- Back-up for an acetal drive nut in a bed actuator. If that nut's thread wears out, this part takes the load, so that the bed section doesn't drop.
- Datum: the drive nut's rear end face.
- Screw: trapezoidal, 12 mm outside, 8.5 mm root, 3 mm pitch, three starts, 15° flanks, grooves 1.05 mm wide at the root.
- Drive nut: two opposite notches in its Ø17 mm end, 5.15 mm wide at the floor and 3 mm deep. This part must travel with it and not turn against it. The drive nut's own thread has 0.17 mm of axial play, and the middle of one groove crosses the top, midway between the notches, at the datum.
- Until then it should carry nothing and add no drag.
- Load after failure: 3,430 N, pushing the drive nut rearwards.
- Room behind the datum: Ø19 mm, 18 mm long.
- Greased; 20,000 a year.

It may never carry load, but must then carry all of it, so it is steel. Sintering presses the ring and its two dogs in one direction; only the thread is cut.

The ring is Ø18 × 8 mm. Over 8 mm the threads overlap by about 124 mm², so 3,430 N gives 28 MPa. The dogs are 3 mm high; one is 5 mm wide and the other 4 mm. With 0.5 mm left between the two nuts, they engage by 2.5 mm.

That gap depends on where the thread starts, so the thread must be cut in step with the dogs: 4° out shifts the nut by 0.1 mm. Two like dogs would also enter the notches half a turn round, but with three starts the gap would then be 2 mm. The dogs would engage by only 1 mm, and the drive nut could wear by about 2.2 mm, more than its thread is thick, before this one took over. So one dog is 1 mm narrower, and the drive nut's designer is asked to narrow one notch to match, from 5.15 to 4.15 mm at the floor: the left one, seen from the rear with the groove that crosses at the datum on top. The 5 mm dog can't enter it, so this nut then fits only one way round. The fixture in which the thread is cut needs the same two notches.

Until the drive nut has that notch, this one still goes in both ways, and its wide dog alone keeps it from turning. The gap must then be gauged at assembly, once both nuts are on the screw and before the guide is glued to its tip: if it is over 1 mm, both nuts have to come off, and this one goes back half a turn round.

To run free, its thread groove is 1.4 mm wide at the root, which gives about 0.5 mm of axial play on the screw. With the gap between the nuts, the drive nut can wear by about 0.7 mm before this one takes over.

It stands behind the drive nut, so it catches a push. It doesn't help in a pull.

The model, in build123d:

```python
"""Safety nut. Keyed behind the drive nut, whose load it takes if that strips; origin at the root of its dogs, 0.5 mm behind the drive nut's rear end face, with +x rearwards."""

from math import radians, tan
from build123d import *

STROKE = 150
COAST = 1
OVERRUN = 1.5
TRAVEL = STROKE + 2 * COAST
ROD_D = 20
ROD_THREAD = 18
NUT_MINOR = 9.2
NUT_MAJOR = 12.5
LEAD = 9
STARTS = 3
FLANK = 15
SAFETY_ROOT_W = 1.4
NUT_X = -97
NUT_NOSE = 12
NUT_FLANGE = 7
NUT_BOSS = 6
SAFETY_L, SAFETY_GAP, SAFETY_DOG_W, SAFETY_DOG_H = 8, 0.5, 5, 3
NARROW_DOG_W = 4  # the dog toward -y, for a notch 4.15 wide that the other dog can't enter
SAFETY_X = NUT_X + NUT_FLANGE + NUT_BOSS + SAFETY_GAP
THREAD_X = NUT_X - NUT_NOSE - TRAVEL - OVERRUN


def spun(*corners, axis=Axis.X):
    """A round body from the (station, diameter) corners of its section."""
    with BuildPart() as body:
        with BuildSketch(Plane(origin=axis.position, x_dir=axis.direction, z_dir=Plane(axis).x_dir)):
            Polygon(*[(s, d / 2) for s, d in corners], align=None)
        revolve(axis=axis)
    return body.part


def drawn(sketch, start, end, angle=0.0, plane=Plane.YZ):
    """A sketch extruded between two offsets of the plane, narrowing toward the end by the draft angle."""
    way = plane.z_dir * (end - start)
    body = Solid.extrude(plane.offset(start) * sketch.face(), way)
    sides = [f for f in body.faces() if abs(f.normal_at().dot(plane.z_dir)) < 0.5]
    return body.draft(sides, Plane(plane.offset(start).origin, z_dir=way), angle) if angle else body


def grooves(root, crest, root_w, flank, lead, starts, first, last):
    """The turns of a right-hand thread groove along x; one crosses the top at x = 0."""
    rim = crest + (0.4 if crest > root else -0.4)
    rim_w = root_w + abs(rim - root) * tan(radians(flank))
    with BuildPart() as turn:
        with BuildSketch(Plane.XZ):
            Polygon((root / 2, -root_w / 2), (rim / 2, -rim_w / 2), (rim / 2, rim_w / 2), (root / 2, root_w / 2), align=None)
        sweep(path=Edge.make_helix(lead, lead, root / 2), is_frenet=True)
    pitch = lead / starts
    return [Pos(k * pitch, 0, 0) * Rot(180, 0, 0) * Rot(0, 90, 0) * turn.part for k in range(int(first // pitch) - starts, int(last // pitch) + 2)]


def nut_phase(x):
    """Where a groove crosses the top of a nut whose origin is at x."""
    return (THREAD_X + LEAD / STARTS / 2 - x) % (LEAD / STARTS)


def nut_grooves(x, root_w, first, last):
    return [Pos(nut_phase(x), 0, 0) * turn for turn in grooves(NUT_MAJOR, NUT_MINOR, root_w, FLANK, LEAD, STARTS, first - LEAD / STARTS, last)]


def safety_dogs():
    with BuildSketch() as outline:
        Rectangle(ROD_D / 2, SAFETY_DOG_W, align=(Align.MIN, Align.CENTER))
        Rectangle(ROD_D / 2, NARROW_DOG_W, align=(Align.MAX, Align.CENTER))
        Circle(ROD_THREAD / 2, mode=Mode.INTERSECT)
        Circle(NUT_MAJOR / 2 + 0.3, mode=Mode.SUBTRACT)
    return outline.sketch


threaded = True

with BuildPart() as nut:
    add(spun((0, NUT_MINOR), (0, ROD_THREAD), (SAFETY_L, ROD_THREAD), (SAFETY_L, NUT_MINOR)))
    add([drawn(dog, 0, -SAFETY_DOG_H) for dog in safety_dogs().faces()])
    if threaded:
        add(nut_grooves(SAFETY_X, SAFETY_ROOT_W, 0, SAFETY_L), mode=Mode.SUBTRACT)

result = nut.part
```
